We want the sliding bolt for a lantern door, worked with one finger; 60,000 a year. Datum: the lower end of the lower guide, on the bolt's vertical axis.

Two sleeves on the door guide it, at 0 to 14 mm and 36.5 to 50.5 mm, each with a 2.4 mm bore. They lean 1.9 degrees opposite ways to put drag on the bolt, and they can be fitted over its ends. The keeper on the post has a 3 mm bore, and its top is 1.5 mm below the datum.

Lifted, the bolt must clear the keeper; lowered, it should enter by at least 5 mm. It may never fall out, and it also serves as the door's pull. The door's face lies 1.7 mm behind the axis, and there is 15 mm of room in front. A pull on the shut door loads it sideways with 10 N at the keeper. It is painted in place.

One bent wire can be bolt, grip and stop at once. I use 2 mm hard-drawn low-carbon steel wire, counted as S355, which leaves 0.4 mm in the guides before paint. A guide's lean takes up 14 × tan 1.9° = 0.46 mm, so the wire is lightly sprung, by 0.06 mm. Paint and the scatter of the sleeves' bores can outweigh that, so pliers set the drag to 1 to 5 N at the last check; then the bolt stays put.

A V-shaped bend, 12.0 mm tall, sits in the 22.5 mm between the guides. It can travel 10.5 mm and cannot leave. Lifted, the tip is level with the datum, 1.5 mm clear of the keeper; lowered, it enters by 9.0 mm. The V reaches 9.1 mm out from the axis, for a fingertip.

The straight ends are 24.5 and 25 mm long, so both guides stay filled at either end of travel. The total height is 61.5 mm. Both tips are chamfered 0.5 mm to find the keeper.

At 10 N over the 1.5 mm gap the wire bends at 15 / 0.79 = 19 MPa. A wire former cuts and bends it.

CAD program (CadQuery, mm):

```python
"""Bolt."""

from math import cos, radians, sin
import cadquery as cq

WIRE = 2
BOLT_POINT = 0.5
GUIDE_ZS = (47, 83.5)
BOLT_L, GRIP_ANGLE, GRIP_R, GRIP_LEG = 61.5, 70, 2.2, 5.5
GRIP_H = 4 * GRIP_R * sin(radians(GRIP_ANGLE)) + 2 * GRIP_LEG * cos(radians(GRIP_ANGLE))
BOLT_BELOW = GUIDE_ZS[1] - GRIP_H - GUIDE_ZS[0]

bend_x, bend_z = GRIP_R * (1 - cos(radians(GRIP_ANGLE))), GRIP_R * sin(radians(GRIP_ANGLE))
leg_x, leg_z = GRIP_LEG * sin(radians(GRIP_ANGLE)), GRIP_LEG * cos(radians(GRIP_ANGLE))
path = (
    cq.Workplane("XZ")
    .moveTo(0, 0)
    .lineTo(0, BOLT_BELOW)
    .tangentArcPoint((bend_x, bend_z))
    .line(leg_x, leg_z)
    .tangentArcPoint((0, 2 * bend_z))
    .line(-leg_x, leg_z)
    .tangentArcPoint((-bend_x, bend_z))
    .lineTo(0, BOLT_L)
)

bolt = (
    cq.Workplane("XY")
    .circle(WIRE / 2)
    .sweep(path)
    .faces("|Z")
    .edges()
    .chamfer(BOLT_POINT)
)

result = bolt
```
